Each jaw of these locking C-clamp pliers ends in a pad that turns to lie flat on the work. Datum: the pad's rivet.

- The jaw tips are flat plates, 6 and 6.3 mm thick. One pad must suit both.
- Each tip is a 10.4 mm radius about the rivet, running into flat flanks at 14° and 25.5°, whose ends are 17.4 mm apart. It has a 5.9 mm hole for a 5.5 mm rivet.
- When the pliers shut on nothing, the rivets are 24 mm apart and the two pads just touch.
- The pad turns 27° one way and 15° the other, until its back meets the tip's flanks.
- Clamping force is 2 kN, and must go from tip to pad without loading the rivet.
- The jaws pass between ribs 25 mm apart.
- Weld spatter, dust, painted work: no sharp edges at the sides.
- Two per tool, so 200,000 a year.

The face should be wide, yet the ears must hug a 6 mm plate. I get both from one strip: each side of the face is folded back under itself and then bent up into an ear. That also gives the sides a round edge. Folding through 180° needs soft steel, so it is DC01, 1.5 mm thick, made in a progressive die and plated.

The face is 22 mm wide, inside the 25 mm between ribs, and 28 mm long with round ends. It stands 12 mm from the rivet, half the 24 mm between rivets when shut.

Its back is then 10.5 mm from the rivet, 0.1 mm clear of the jaw's tip. The rivet has 0.2 mm of radial play in the jaw and 0.05 mm in the ears' 5.6 mm holes, so the tip touches first and carries the load.

The ears are 6.7 mm apart, which leaves 0.2 mm a side on the thicker jaw. They are rounded to 8.5 mm radius.

The model, in OpenSCAD:

```openscad
// Swivel pad. Its face looks along +X; each side is hemmed back and bent up into an ear.

$fn = 96;
eps = 0.01;

HOLE_PLAY = 0.1;
// on each side of the fixed jaw where it is brazed into the handle, and of a jaw where it turns in the handle or the pad turns on it
BRAZE_GAP = 0.05;
SIDE_PLAY = 0.2;
PLATE = 6; // moving jaw
FORK = PLATE / 2 + SIDE_PLAY; // half the room between the handle's two sides, which hold both jaws
FIXED_JAW_T = 2 * (FORK - BRAZE_GAP);
PAD_FACE = 12;
PAD_L = 28;
PAD_SHEET = 1.5;
PAD_HALF = 11;
PAD_FORK = FIXED_JAW_T / 2 + SIDE_PLAY;
HEM_R = 0.75;
EAR_BEND_R = 0.8;
EAR_R = 8.5;
PAD_RIVET = [5.5, 9.5, 2.2, 2 * (PAD_FORK + PAD_SHEET)];
PAD_HOLE_D = PAD_RIVET[0] + HOLE_PLAY;
HEM = [PAD_FACE - PAD_SHEET - HEM_R, PAD_HALF - PAD_SHEET - HEM_R]; // centre of the fold, in x and z

// Centre of the ear bend, in x and z
bend_x = HEM.x - HEM_R - PAD_SHEET - EAR_BEND_R;
bend_z = PAD_FORK + PAD_SHEET + EAR_BEND_R;
bend_outer_r = EAR_BEND_R + PAD_SHEET;

// Arc at each end of the face
end_rise = PAD_L / 2 - EAR_R;
end_r = (HEM.y * HEM.y + end_rise * end_rise) / (2 * end_rise);
end_y = PAD_L / 2 - end_r;
end_angle = asin(HEM.y / end_r);

// Points of an arc from angle a to angle b, both ends included
function arc(centre, r, a, b) =
    let (n = 2 * ceil($fn * abs(b - a) / 720))
    [for (i = [0 : n]) let (t = a + (b - a) * i / n) centre + r * [cos(t), sin(t)]];

// One side of the bent sheet, in x and z
module half_profile() {
    polygon(concat(
        [[PAD_FACE, 0]],
        arc(HEM, HEM_R + PAD_SHEET, 0, 180),
        arc([bend_x, bend_z], EAR_BEND_R, 0, -90),
        [
            [-EAR_R - eps, PAD_FORK + PAD_SHEET],
            [-EAR_R - eps, PAD_FORK]
        ],
        arc([bend_x, bend_z], bend_outer_r, -90, 0),
        arc(HEM, HEM_R, 180, 0),
        [[PAD_FACE - PAD_SHEET, 0]]
    ));
}

module sheet() {
    rotate([90, 0, 0])
        linear_extrude(height = 2 * (EAR_R + eps), center = true) {
            half_profile();
            mirror([0, 1]) half_profile();
        }
}

// Round ears
module outline() {
    linear_extrude(height = 2 * (PAD_HALF + eps), center = true)
        difference() {
            union() {
                circle(r = EAR_R);
                translate([0, -EAR_R]) square([PAD_FACE + eps, 2 * EAR_R]);
            }
            circle(d = PAD_HOLE_D);
        }
}

// Round ends of the face
module face() {
    translate([PAD_FACE - PAD_SHEET, 0, 0])
        rotate([90, 0, 90])
            linear_extrude(height = PAD_SHEET)
                polygon(concat(
                    arc([end_y, 0], end_r, -end_angle, end_angle),
                    arc([-end_y, 0], end_r, 180 - end_angle, 180 + end_angle)
                ));
}

union() {
    intersection() {
        sheet();
        outline();
    }
    face();
}
```
